Below a toy's handle, a 6 mm square shaft carries a crank. This part sits on the shaft between handle and crank, turns with them, and has two jobs: it spaces the crank, and it presses a brake ring.

Measured down from the handle arm's underside:
- A foam ring, 17 mm outside, 11 mm inside and 3 mm thick, lies against the arm. It must be held at 2 mm.
- The handle's middle bulges 5.5 mm down, within the crank's sweep.
- The crank's knob bolt stands 9 mm up from the crank's top face. At least 8 mm must stay free between it and the bulge.
- A screw in the shaft's end holds the crank up against this part. The screw's washer stops on the shaft's end, 30 mm down, and the crank is 6 mm thick.

The crank drives the shaft directly, so only the brake's small torque passes through here. Yearly need: 100,000.

The length comes from the stack: 5.5 mm of bulge, 8 mm of free room and 9 mm of bolt put the crank at least 22.5 mm below the arm. I make the part 22 mm long. With 2 mm of foam the crank lies 24 mm down, and 9.5 mm stays free. The length also sets the foam's squeeze: of the 30 mm down to the washer, 6 mm of crank and 22 mm of this part leave the 2 mm.

It is a moulded ABS sleeve. The flange is 17 mm across, to press the whole foam ring, and 1.5 mm thick. A 0.5 mm fillet joins it to the stem, which is 11 mm at the crank's end.

The square hole is 6.2 mm at the crank's end, where it keeps the part straight on the shaft, and widens toward the flange at 0.5° a side, so that the core draws out. The wall is thinnest at the hole's corners, about 1 mm. That is enough here, because the crank's torque doesn't pass through.

CAD program (CadQuery, mm):

```python
"""Standoff. Keeps the crank's knob bolt clear of the handle's bulge. Its flange, on z = 0, presses the foam ring; +Z points down, toward the crank."""

from math import radians, tan
import cadquery as cq

SLIP = 0.2  # a moulding that slips on a bar
ROOT_FILLET = 0.5
SHAFT = 6
FLANGE_T = 1.5
DRAG_D = 17
STANDOFF_D, STANDOFF_L = 11, 22


def lean(depth, angle):
    return depth * tan(radians(angle))


standoff = (
    cq.Workplane("XZ")
    .polyline([(0, 0), (DRAG_D / 2, 0), (DRAG_D / 2, FLANGE_T), (STANDOFF_D / 2 + lean(STANDOFF_L, 0.5), FLANGE_T),
               (STANDOFF_D / 2, STANDOFF_L), (0, STANDOFF_L)])
    .close()
    .revolve(360, (0, 0), (0, 1))
    .edges(cq.selectors.RadiusNthSelector(1))
    .fillet(ROOT_FILLET)
)

top = SHAFT + SLIP
bottom = top + 2 * lean(STANDOFF_L, 0.5)
bore = (
    cq.Workplane("XY")
    .rect(bottom, bottom)
    .workplane(offset=STANDOFF_L)
    .rect(top, top)
    .loft(ruled=True)
)

result = standoff.cut(bore)
```
